This is the front of a robot's right eye: it closes the eye's housing and holds a lens with a lit diode behind it. Sizes are outward from the head's middle, and up from the lens's centre, which lies 53 out. The housing's mouth has corners at (3, 41.5), (99, 28), (108.5, -54) and (3, -13.5), with radii 22, 14, 22 and 12, and walls 2.5 mm thick. Inside its upper and lower walls, midway along, are recesses 11 wide and 1.1 deep, from 22.2 to 28.2 behind the mouth; a 2.5 mm hole leads into the lower one from outside. The lens is 41 across with a 3 mm edge, and the diode is a 5 mm type. It must come off for a new diode. It hangs outdoors under no load but wind and wiping; 50 a year.

An odd outline, a round seat and two springy catches in one piece point to nylon powder printing. PA12 also bends without cracking, and takes paint.

A 3 mm rim covers the housing's wall edge. Behind it a plug, 0.3 smaller than the inside all round, reaches 8.5 in and centres the face. The front is dished 9 deep, with a 2.5 floor.

The lens sits in a ring 47 across with a 41.6 pocket, 3 deep, which guards its whole edge. The pocket has play and no lip, so a bead of glue keeps the lens in. On the same axis a 10 mm boss with a 5.3 hole takes the diode; a dab of silicone keeps it in, and peels off for a new one.

Two arms, 10 wide and 1.5 thick, run back to the recesses and catch with 0.8 mm barbs. Over about 14 mm of length that bends them to 1.5 x 1.5 x 0.8 / 14² = 0.9% strain, which PA12 stands many times. No screw shows, and the face comes off once a pin through the housing's hole frees the lower barb.

The part in FreeCAD (millimetres):

```python
"""Right face. It looks to -y.

The origin lies in the head's middle plane, 654 below the lens's centre and 138 behind the housing's mouth.
The face is drawn as the left one, with outward to +x, and mirrored at the end.
"""

import FreeCAD as App
import Part
from FreeCAD import Vector

PLAY = 0.3  # round a printed piece in its opening
EYE_CORNERS = [(3, 695.5, 22), (99, 682, 14), (108.5, 600, 22), (3, 640.5, 12)]
EYE_FRONT = -141
EYE_RIM = 3
EYE_WALL = 2.5
FACE_DEEP = 9
LENS_X = 53
LENS_Z = 654
LENS_D = 41
LENS_SEAT = 3
LENS_RING = 47
SNAP_WIDE = 10
SNAP_LONG = 18
SNAP_T = 1.5
SNAP_BARB = 0.8
AHEAD = Vector(0, -1, 0)
ASTERN = Vector(0, 1, 0)


def eye_wall(k, y=0):
    """The eye's wall from corner k to the next: its middle, its direction and its outward normal."""
    (ax, az, _), (bx, bz, _) = EYE_CORNERS[k], EYE_CORNERS[(k + 1) % len(EYE_CORNERS)]
    a, b = Vector(ax, y, az), Vector(bx, y, bz)
    along = (b - a).normalize()
    return (a + b) * 0.5, along, along.cross(ASTERN)


def eye_outline(y, inset=0):
    """The eye's outline at y, set in from its corners, with the corners rounded."""
    arcs = []
    for k, (x, z, radius) in enumerate(EYE_CORNERS):
        before = eye_wall(k - 1)[2]
        after = eye_wall(k)[2]
        middle = (before + after).normalize()
        center = Vector(x, y, z) - middle * (radius / middle.dot(before))
        arcs.append([center + way * (radius - inset) for way in (before, middle, after)])
    edges = []
    for k, arc in enumerate(arcs):
        edges.append(Part.Arc(*arc).toShape())
        edges.append(Part.LineSegment(arc[2], arcs[(k + 1) % len(arcs)][0]).toShape())
    return Part.Wire(edges)


EYE_MOUTH = EYE_FRONT + EYE_RIM
FACE_Y = EYE_FRONT + FACE_DEEP
LENS_Y = FACE_Y - 2
LED_Y = FACE_Y + EYE_WALL + 4


def make_snap(k):
    arm = [(-1, -PLAY), (SNAP_LONG - 4, -PLAY), (SNAP_LONG - 4, SNAP_BARB), (SNAP_LONG - 3, SNAP_BARB), (SNAP_LONG, -0.6), (SNAP_LONG, -PLAY - SNAP_T), (-1, -PLAY - SNAP_T)]
    middle, along, outward = eye_wall(k, FACE_Y + EYE_WALL)
    start = middle - outward * EYE_WALL - along * (SNAP_WIDE / 2)
    points = [start + ASTERN * u + outward * v for u, v in arm]
    return Part.Face(Part.makePolygon(points + points[:1])).extrude(along * SNAP_WIDE)


def make_left_face():
    rim = Part.Face(eye_outline(EYE_MOUTH)).extrude(AHEAD * EYE_RIM)
    rim = rim.makeFillet(1, [e for e in rim.Edges if abs(e.CenterOfMass.y - EYE_FRONT) < 1e-4])
    plug = Part.Face(eye_outline(EYE_MOUTH, EYE_WALL + PLAY)).extrude(ASTERN * (FACE_Y + EYE_WALL - EYE_MOUTH))
    face = rim.fuse(plug).removeSplitter()
    face = face.cut(Part.makeLoft([eye_outline(EYE_FRONT, 3.5), eye_outline(FACE_Y, 5.5)], True))

    lens = Vector(LENS_X, LENS_Y, LENS_Z)
    face = face.fuse(Part.makeCylinder(LENS_RING / 2, FACE_Y - LENS_Y + LENS_SEAT, Vector(LENS_X, FACE_Y, LENS_Z), AHEAD))
    face = face.cut(Part.makeCylinder(LENS_D / 2 + PLAY, 10, lens, AHEAD))
    face = face.fuse(Part.makeCylinder(5, LED_Y - LENS_Y, lens, ASTERN))  # the diode's holder
    face = face.cut(Part.makeCylinder(2.65, 30, lens + AHEAD * 15, ASTERN))

    return face.multiFuse([make_snap(k) for k in (0, 2)]).removeSplitter()


part = make_left_face()

result = part.mirror(Vector(0, 0, 0), Vector(1, 0, 0))
Part.show(result)
```
